- Holds the upper front cover of a bench instrument on a post inside, where no screwdriver reaches once the cover is on.
- Datum: the post's top, on the axis of its pin. The pin is 6 mm across and stands 8 mm proud.
- The cover's inner face is 48 mm in front of the pin at the datum's height. It curves back to 44 mm at 50 mm higher.
- The cover is lowered onto two such pins aslant: it moves 0.45 mm to the right for each millimetre down.
- Front to back the cover must sit within about half a millimetre. Sideways, something else locates it.
- The load is part of the cover's weight and the push of a hand.
- Yearly need: 240.

With no access for a screw, the lug simply drops over the pin. On the way down the last 8 mm the cover moves 8 x 0.45 = 3.6 mm sideways, so a round hole would jam. The hole is a slot, 6.6 mm wide, with 5 mm of run to the right of the pin. Front to back it leaves 0.3 mm each way.

The tab round the slot is 10 mm thick and 30 mm wide. It rests on the post and takes the full 8 mm of pin. It runs forward to the cover, where a plate rises to 50 mm over the post's top and follows the cover's curve. That gives 30 x 50 mm of bonded face, so a push on the cover doesn't peel the joint. The plate is 7.9 mm thick; a glue line of 0.1 mm is left.

A curved bonding face and a slot in one small piece suit sintered PA12. It stays unpainted, as nobody sees it.

The model, in build123d:

```python
"""Upper lug. The brief's datum, the post's top on the pin's axis, lies at (0, -262, 520); x runs to the right, y to the rear and z up."""

import functools
import math
from build123d import *

UP = (0, 0, 1)
EAST = (1, 0, 0)
WEST = (-1, 0, 0)
SOUTH = (0, -1, 0)
BOND = 0.1  # glue line


def frame(origin, x_dir=EAST, z_dir=UP):
    return Plane(origin, x_dir=x_dir, z_dir=z_dir).location


def block(x0, x1, y0, y1, z0, z1, mode=Mode.ADD):
    with Locations((x0, y0, z0)):
        Box(x1 - x0, y1 - y0, z1 - z0, align=Align.MIN, mode=mode)


WALL = 4
FRONT, REAR, RIGHT, HEIGHT = -320, 320, 355, 700
DOCK = -355
CORNER = 130  # plan radius of the front right corner
CORNER_X, CORNER_Y = RIGHT - CORNER, FRONT + CORNER
SIDE_BOW = 6000  # plan radius of the right side
BELLY_Z, BELLY_R = 365, 2100  # front and side bulge furthest here
KNEE_Z = 80
TUCK_Z, TUCK_FRONT, TUCK_RIGHT, TUCK_CORNER = 28, -290, 298, 88  # from the knee down to here, front and side turn inward
CROWN_R, CROWN_X, CROWN_Y, CROWN_Z, BROW_R = 2400, -90, -50, 702, 30  # the domed top and its edge
HIGH_POST_Z = 520
LUG_T = 10
COVER_PIN = (6, 16)
FRONT_POST_Y = -262


def inset(z):
    """How far front and side stand back from the belly at height z."""
    return BELLY_R - math.sqrt(BELLY_R**2 - (z - BELLY_Z) ** 2)


def levels(w):
    """Front, right, corner radius, bow and height of the tuck and of the knee, w under the surface."""
    knee = KNEE_Z + 0.33 * w
    back = w + inset(knee)
    return (TUCK_FRONT + 1.02 * w, TUCK_RIGHT - 1.25 * w, TUCK_CORNER - w, (8 + 0.8 * w) * SIDE_BOW, TUCK_Z), (FRONT + back, RIGHT - back, CORNER - back, SIDE_BOW - back, knee)


def plan(front, right, corner, bow, z):
    turn = math.asin((REAR + 60 - front - corner) / bow)
    side = [(right - bow * (1 - math.cos(a)), front + corner + bow * math.sin(a)) for a in (0, turn / 2, turn)]
    with BuildSketch(Plane.XY.offset(z)) as level:
        with BuildLine():
            Polyline(side[2], (DOCK - 40, side[2][1]), (DOCK - 40, front), (right - corner, front))
            RadiusArc((right - corner, front), side[0], -corner)
            ThreePointArc(*side)
        make_face()
    return level.sketch


@functools.cache
def dome(w):
    """The bulging body with its domed top, w under the surface."""
    tuck, knee = levels(w)
    r, low, high = CORNER - w, knee[4], HEIGHT + 20
    with BuildSketch() as section:
        with BuildLine():
            ThreePointArc((r - inset(low), low), (r, BELLY_Z), (r - inset(high), high))
            Polyline((r - inset(high), high), (0, high), (0, low), (r - inset(low), low))
        make_face()
    front = Plane((CORNER_X, CORNER_Y, 0), x_dir=SOUTH, z_dir=WEST) * section.sketch
    side = Plane((CORNER_X, CORNER_Y, 0), x_dir=EAST, z_dir=SOUTH) * section.sketch
    with BuildPart() as body:
        extrude(front, amount=CORNER_X - DOCK + 40)
        revolve(front, Axis((CORNER_X, CORNER_Y, 0), UP), 90)
        revolve(side, Axis((RIGHT - SIDE_BOW, CORNER_Y, 0), UP), 6)
        block(DOCK - 40, CORNER_X, CORNER_Y, REAR + 90, low, high)
        loft([plan(*tuck), plan(*knee)], ruled=True)
        split(bisect_by=Plane.XZ.offset(-REAR - 30))
        with Locations((CROWN_X, CROWN_Y, CROWN_Z - CROWN_R)):
            Sphere(CROWN_R - w, rotation=(0, 90, 0), mode=Mode.INTERSECT)
        fillet([e for e in body.faces().filter_by(GeomType.SPHERE).edges() if e.center().X > DOCK - 30 and e.center().Y < REAR + 20], BROW_R - w)
    return body.part


def eye(d, run=0):
    """A round hole, or a slot that runs from it along x."""
    with BuildSketch() as hole:
        SlotCenterPoint((run / 2, 0), (0, 0), d) if run else Circle(d / 2)
    return hole.sketch


PIN_HOLE = COVER_PIN[0] + 0.6
at = (0, FRONT_POST_Y, HIGH_POST_Z)
way = SOUTH
low = HIGH_POST_Z + 5
high = HIGH_POST_Z + 50
hole = eye(PIN_HOLE, 5)

with BuildPart() as piece:
    with Locations(frame((*at[:2], 0), way)):
        block(-10, 100, -15, 15, low, high)
    add(dome(WALL + 8), mode=Mode.SUBTRACT)
    with Locations(frame(at, way)):
        block(-10, 100, -15, 15, 0, LUG_T)
    add(dome(WALL + BOND), mode=Mode.INTERSECT)
    extrude(Plane(at) * hole, amount=LUG_T, mode=Mode.SUBTRACT)

result = piece.part
```
